Two halogen lamps light a camera's scan line on a conveyor belt. Each hangs from a horizontal bar that runs across the belt.

- Bar: 40 x 40 mm profile with slot 8; its middle is 455 mm above the belt, and its vertical front face stands 60 mm in front of the scan line
- Lamp: 64 mm across, 70 mm long, 0.22 kg, with an M16 stud 12 mm long on its back
- The lamp hangs in front of the bar and points back at the scan line
- It must be possible to swing and shift it along the bar when the light is set
- 75 W lamp: the fixing gets hot
- Two pieces, built once

Setting the light needs two movements, and a single M6 screw in the bar's slot gives both: it slides along the bar, and the bracket swings about it.

The rest is one strip of 5052-H32 aluminium, 40 x 3 mm, laser-cut and bent once. Aluminium stands the heat and carries some of it to the bar. The lamp's 2.1 N on a 67 mm lever gives 141 / 60 = 2.4 MPa, so 3 mm is ample.

The bend does the aiming. The lamp's hole sits 70 mm along the leg, 127 mm in front of the scan line and about 412 mm above the belt; 127 / 412 is 17°, so the leg slopes 17° from level and the lamp looks straight at the line. At that reach the lamp's mouth stays 16 mm in front of the bar. A 16.2 mm hole takes the stud and its nut.

CAD program (CadQuery, mm):

```python
"""Lamp bracket. It swings across the belt about its screw, z; +y points down, and its bend aims the lamp back at the scan line."""

import math
import cadquery as cq

CLEAR = {3: 3.4, 4: 4.5, 5: 5.5, 6: 6.6, 8: 9}  # clearance holes
GLAND_HOLE = 16.2  # clears the lamp's M16 stud
LAMP_DROP = 22
LAMP_REACH = 70
LAMP_TILT = 17
LAMP_BRACKET_W = 40
LAMP_BRACKET_T = 3

LAMP_SEAT = (
    cq.Location((0, LAMP_DROP, 0))
    * cq.Location((0, 0, 0), (1, 0, 0), -90 - LAMP_TILT)
    * cq.Location((0, -LAMP_REACH, 0))
)  # on its bracket

t, w = LAMP_BRACKET_T, LAMP_BRACKET_W / 2
knee = [(LAMP_DROP, 0), (LAMP_DROP - t * math.tan(math.radians(90 - LAMP_TILT) / 2), t)]
tip = [(LAMP_SEAT * cq.Location((0, -w, z))).toTuple()[0][1:] for z in (0, -t)]

bracket = (
    cq.Workplane("YZ")
    .polyline([(-15, 0), knee[0], *tip, knee[1], (-15, t)])
    .close()
    .extrude(w, both=True)
)
for corner, radius in [(knee[0], 2 * t), (knee[1], t)]:
    bracket = bracket.edges("|X").edges(cq.selectors.NearestToPointSelector((0, *corner))).fillet(radius)

bracket = bracket.cut(cq.Workplane("XY").circle(CLEAR[6] / 2).extrude(t))
bracket = bracket.cut(cq.Workplane(cq.Plane(LAMP_SEAT)).circle(GLAND_HOLE / 2).extrude(-t))

result = bracket
```
